- Stops the lock lever of a drone's folding arm from lifting until a thumb presses the catch.
- Datum: the catch's own pivot, a 3 mm pin fixed in the lever; x outboard, y away from the arm.
- It works in a slot 6.4 mm wide. The lever's back lies from y 2 to 4.5, with a window from x −10.5 to 3.
- Fixed lip on the arm: its edge is at (−2, −8.3), and its underside rises inboard at 20°, for 5 mm.
- The arm's surface under the lip is at y −12.
- The lip belongs to a lug on the arm, 6 mm thick, which stands in the same slot. Its outboard face runs from the lip's edge up to (−2, −3.8) and stops the catch at rest; its top slopes from there inboard to (−9.3, 0.9) and stops the pressed pad.
- A spring, 3 mm across, 3.5 N, stands at x 5.1 between the catch (y −6.5) and the lever.
- Swing: 16°.
- Load: a 50 N tug at the lever's tip, 60 mm from the lever's pivot, puts about 330 N on the lip, 9 mm from that pivot.
- Used outdoors, with gloves; 400 a year.

This is a flat rocker, so one outline does nearly all the work. I mill it from 7075-T6, 6 mm thick, which leaves 0.2 mm on each side in the slot.

The hook reaches 1.5 mm under the lip and copies its 20° slope. A pull on the lever therefore draws the hook further in. There is 0.3 mm of play under the lip so that it can swing in, and 0.8 mm between the hook's heel and the arm. The throat of the hook has a 1.6 mm radius, because the load turns a corner there.

The thumb pad lies inboard of the pivot and stands 1 mm proud of the lever's back, so a glove finds it. Pressing it swings the hook outboard, off the lip.

A short tail on the other side carries the spring in a pocket 1 mm deep. The spring pushes the tail down, which swings the hook back under the lip.

CAD program (FreeCAD, mm):

```python
"""Safety catch. A thumb presses its pad, in the lever's back, before the lever can be lifted.

The origin lies on the arm's axis, so the catch's pivot is at (43.5, 31.5); x and y point as in the brief.
"""

import math
import FreeCAD as App
import Part
from FreeCAD import Vector

ROLLER_PIN_D = 3
RUN = 0.03
LUG_HALF = 3
PAD_Y = 19.5
SMALL_R = 1.6
LEVER_OUT = 36
LEVER_ROOF = 33.5
LEVER_WINDOW = (33, 46.5)
CATCH_PIN, CATCH_HUB_R, LIP, LIP_ANGLE, CATCH_BITE = (43.5, 31.5), 2.75, (41.5, 23.2), 20, 1.5  # the safety catch hooks under the lug's lip
CATCH_PLAY, CATCH_HEEL = 0.3, PAD_Y + 0.8  # under the lip, and the hook's underside; this play is too small to unlock the lever
SPRING_SEAT, SPRING_PLAY = 1, 0.3  # depth and play of the springs' pockets
CATCH_SPRING = {"x": 48.6, "from": 25, "outer": 3, "wire": 0.4, "coils": 11, "free": 12.5}  # 3.5 N


def tan(degrees):
    return math.tan(math.radians(degrees))


def spring_pocket(spring, y0, y1):
    return Part.makeCylinder((spring["outer"] + SPRING_PLAY) / 2, y1 - y0, Vector(spring["x"], y0, 0), Vector(0, 1, 0))


(cx, cy), (nx, ny), pad, ledge = CATCH_PIN, LIP, LEVER_WINDOW[0] + 2.5, CATCH_SPRING["from"] + SPRING_SEAT
bite, tail, side, under = ny - CATCH_PLAY, CATCH_SPRING["x"] + 2.2, cx + CATCH_HUB_R, LEVER_ROOF + 0.7  # the pad's underside stops on the lug

# throat
throat_width = 2 * SMALL_R + 0.1
throat = App.Placement(Vector(nx, bite, 0), App.Rotation(Vector(0, 0, 1), -LIP_ANGLE))
throat_top = throat.multVec(Vector(SMALL_R, throat_width, 0))
throat_bottom = throat.multVec(Vector(SMALL_R, 0, 0))
mouth = bite + throat_width / math.cos(math.radians(LIP_ANGLE))

plan = [Vector(x, y, 0) for x, y in (
    (nx - CATCH_BITE, bite + CATCH_BITE * tan(LIP_ANGLE)), (nx - CATCH_BITE, bite - 0.3), (nx + 0.3, CATCH_HEEL), (cx + 1.5, CATCH_HEEL), (tail, ledge - 3), (tail, ledge),
    (side, ledge), (side, cy), (cx + 0.5, LEVER_OUT + 1), (pad + 0.5, LEVER_OUT + 1), (pad, LEVER_OUT), (pad, under), (cx - CATCH_HUB_R, under),
    (cx - CATCH_HUB_R, cy - 1), (nx, ny + 4.5), (nx, mouth))]
plan += [throat_top, throat_bottom]

face = Part.Face(Part.makePolygon(plan + [plan[0]]))
catch = face.translated(Vector(0, 0, -LUG_HALF)).extrude(Vector(0, 0, 2 * LUG_HALF))

corners = [Vector(side, ledge, 0), Vector(cx - CATCH_HUB_R, under, 0), throat_top, throat_bottom]
upright = [e for e in catch.Edges if any(e.CenterOfMass.distanceToPoint(p) < 0.001 for p in corners)]
catch = catch.makeFillet(SMALL_R, upright)

catch = catch.cut(Part.makeCylinder((ROLLER_PIN_D + RUN) / 2, 2 * LUG_HALF + 2, Vector(cx, cy, -LUG_HALF - 1)))
catch = catch.cut(spring_pocket(CATCH_SPRING, CATCH_SPRING["from"], cy))

result = catch
Part.show(result)
```
